A signal lamp on top of a small indoor robot has to glow so that it can be seen from every side. The light comes from a 5 mm LED that stands 4.6 mm out of a flat 3 mm deck, and this piece covers it. On the deck, two holes for M3 × 12 screws with 5.6 mm heads lie 13 mm either side of the LED, with lock nuts 4 mm high below. The deck's edge is 11 mm from the LED, square to the line of the screws. Knocks from hands are the only load. Each robot has two, so 300 are made a year.

A bare LED throws its light mostly upwards, so the cap has to scatter it sideways. Natural PETG is milky when printed, and a wall of about 1.2 mm lets the light through while spreading it.

The cap stands 21 mm high and tapers from 15 to 12.5 mm, which lifts the glowing surface well above the LED. Inside, 3.8 mm stays free round the LED at the base.

It prints on its flange, open end down. The room inside therefore ends in a cone of about 45°, which needs no support that would scar the wall and show as a shadow.

The flange is an oval 3 mm thick, 18 mm wide at the cap and narrowing to the screws, so it stays 2 mm inside the deck's edge. Flange, deck and nut add up to 10 mm, which suits the 12 mm screws. The heads clear the cap's wall by 2.9 mm.

CAD program (OpenSCAD, mm):

```openscad
// Beacon cap.

$fn = 96;

clear_d = 3.4;
beacon_d = 15;
beacon_top_d = 12.5;
beacon_h = 21;
beacon_wall = 1.2;
beacon_flange_t = 3;
beacon_screws = 26;
top_fillet = 1.5;
eps = 0.01;

waist = beacon_d / 2 + 1.5;
ear = 3.8;

module flange() {
    linear_extrude(beacon_flange_t)
        difference() {
            hull() {
                circle(waist);
                for (way = [1, -1])
                    translate([0, way * beacon_screws / 2]) circle(ear);
            }
            for (way = [1, -1])
                translate([0, way * beacon_screws / 2]) circle(d = clear_d);
        }
}

// Tapered body with a rounded top edge
module dome() {
    lean = atan((beacon_d - beacon_top_d) / 2 / beacon_h);
    z = beacon_h - top_fillet;
    x = beacon_d / 2 - z * tan(lean) - top_fillet / cos(lean);
    steps = 24;
    rotate_extrude()
        polygon([
            [0, 0],
            [beacon_d / 2, 0],
            for (i = [0 : steps])
                let (a = lean + (90 - lean) * i / steps)
                    [x + top_fillet * cos(a), z + top_fillet * sin(a)],
            [0, beacon_h]
        ]);
}

// the room inside ends in a cone that prints without support
module room() {
    bore = beacon_top_d / 2 - beacon_wall;
    rotate_extrude()
        polygon([
            [0, -eps],
            [beacon_d / 2 - beacon_wall, -eps],
            [beacon_d / 2 - beacon_wall, 0],
            [bore + 0.3, beacon_h - beacon_wall - bore],
            [0, beacon_h - beacon_wall]
        ]);
}

// A milky cap on an oval flange
difference() {
    union() {
        flange();
        dome();
    }
    room();
}
```
